A green power light has to show on the front of an instrument, but its LED sits behind a removable cover. This part brings the light through.

Measure from the LED's axis and the face of the frame that holds it. The LED is 3 mm in diameter and its tip stands 1.7 mm in front of that face. The cover's wall is 2.2 mm thick and bowed, with an outside radius of 137 mm about an upright axis 37 mm to the left of the LED. On the LED's axis its outer face is 10.9 mm and its inner face 8.6 mm in front of the frame. A slot 7.1 mm wide and 2.1 mm high is centred on the LED.

The part stays in the cover when users take it off, and mustn't be pushed out through the front or touch the LED. Indoor use; 1,000 a year.

The slot is flat and wide, so the pipe can be a flat profile: 2 mm green acrylic, laser-cut. The laser leaves the ends clear, and they need no polishing. The slot is only 0.1 mm higher than the pipe, though, and 2 mm acrylic sheet can be 0.2 mm or more too thick. Such a sheet won't go in, so the thickness is limited to 2.05 mm, and each sheet is measured before it is cut. The model is drawn at the nominal 2 mm and notes the limit beside it.

The head is 7 mm wide, with 0.05 mm of play on each side of the slot. Its end is cut to the cover's own 137 mm curve and finishes flush. Behind the wall the pipe widens to 11 mm. This shoulder follows the inner face, stops the pipe from being pulled out at the front and gives the glue an area to hold.

The rear end stops 2.5 mm in front of the frame. That leaves 0.8 mm to the LED's tip, close enough to catch its light and clear when the cover is pressed on.

The model, in CadQuery:

```python
"""Light pipe.

x runs to the right from the axis of the cover's bow, 37 mm to the left of the LED's axis, y to the rear from the face of the frame, z up from the pipe's underside, 1 mm below the LED's axis."""

import cadquery as cq

LED_AT = (124, 139.5)
LAMP_COVER_X = 87
LAMP_COVER_HALF = 47.5
LAMP_COVER_BOW = (-7.5, -16)
LAMP_COVER_WALL = 2.2
PIPE_W, PIPE_T = 7, 2  # sheet of 2.05 at most, measured before it is cut: the slot is 2.1 high


def bow(half, ends, middle, z, wall=0):
    """All that lies behind an upright bowed face, or behind the inside of its wall."""
    radius = (half**2 + (ends - middle) ** 2) / (2 * (ends - middle))
    return cq.Workplane("XY", origin=(0, middle + radius, z[0])).circle(radius - wall).extrude(z[1] - z[0])


face = (LAMP_COVER_HALF, *LAMP_COVER_BOW, (-1, PIPE_T + 1))
x = LED_AT[0] - LAMP_COVER_X
pipe = (
    cq.Workplane("XY", origin=(x, -20, 0))
    .box(PIPE_W, 17.5, PIPE_T, centered=(True, False, False))
    .intersect(bow(*face))
)
shoulder = (
    cq.Workplane("XY", origin=(x, -12.5, 0))
    .box(PIPE_W + 4, 10, PIPE_T, centered=(True, False, False))
    .intersect(bow(*face, LAMP_COVER_WALL))
)

result = pipe.union(shoulder)
```
